- Turns two cams together, which push a sprung cradle down.
- Datum: the shaft's middle.
- Gearmotor: at the middle, with a hollow output 88 long, bore 1-1/4 in, keyway 1/4 in. It is slid on from one end.
- Cams: the same bore and keyway, from 504 to 544 on either side. They must act in step.
- Two switch dogs are clamped at 82 and 108 on one side, at any angle.
- Bearing units, bore 1-1/4 in, are bolted to two walls whose faces are 1210 apart; their centres lie at ±587. The shaft is lowered between the walls with its bearings on.
- Load: 3.4 kN on each cam, and 190 N m at the motor's peak.
- Half a turn at a time. 24 a year.

Everything on this shaft has the same 31.75 mm bore, and the gearmotor must pass over half its length. So the shaft is one plain diameter, and bright bar already has it.

The cams sit 63 mm from the bearings. Bending there is 3.4 kN x 63 = 214 N m, or about 75 MPa at a keyway. Even if one cam takes the whole 190 N m, torsion adds 30 MPa of shear. C45 has plenty in hand.

Three keyways, 6.35 wide and 3.5 deep, lie in one line, which keeps both cams in step. The middle one is 70 long for the motor. Those for the cams are 36, which fits inside the 40 mm hubs. At the peak torque a short key presses on the shaft with about 115 MPa. The dogs need no keyway.

The bar is sawn to 1204, so it goes down between the walls with 3 mm free at each end, and is chamfered 0.5. Then the keyways are milled.

The model, in CadQuery:

```python
"""Camshaft."""

import cadquery as cq

LEAD_IN = 0.5
CAM_KEY, SHORT_KEY_L, LIFT_KEY_L = (6.35, 6.35, 3.5), 36, 70  # ANSI B17.1 for a 1-1/4 in bore
BULKHEAD_Y = 605
ROUND_D, ROUND_L = 31.75, 2 * (BULKHEAD_Y - 3)  # 3 free at each wall
CAM_W = 40
CAM_Y = 504


def bar(d, length):
    """A shaft with a lead-in at each end."""
    return cq.Workplane("XY").cylinder(length, d / 2).faces("<Z or >Z").edges().chamfer(LEAD_IN)


def key_seat(shaft_d, key, length, z):
    """A shaft's keyway, on its +x side."""
    return (
        cq.Workplane("YZ", origin=(shaft_d / 2 - key[2], 0, z))
        .slot2D(length, key[0], 90)
        .extrude(key[1])
    )


shaft = bar(ROUND_D, ROUND_L)
for s in (-1, 1):
    shaft = shaft.cut(key_seat(ROUND_D, CAM_KEY, SHORT_KEY_L, s * (CAM_Y + CAM_W / 2)))
shaft = shaft.cut(key_seat(ROUND_D, CAM_KEY, LIFT_KEY_L, 0))

result = shaft
```
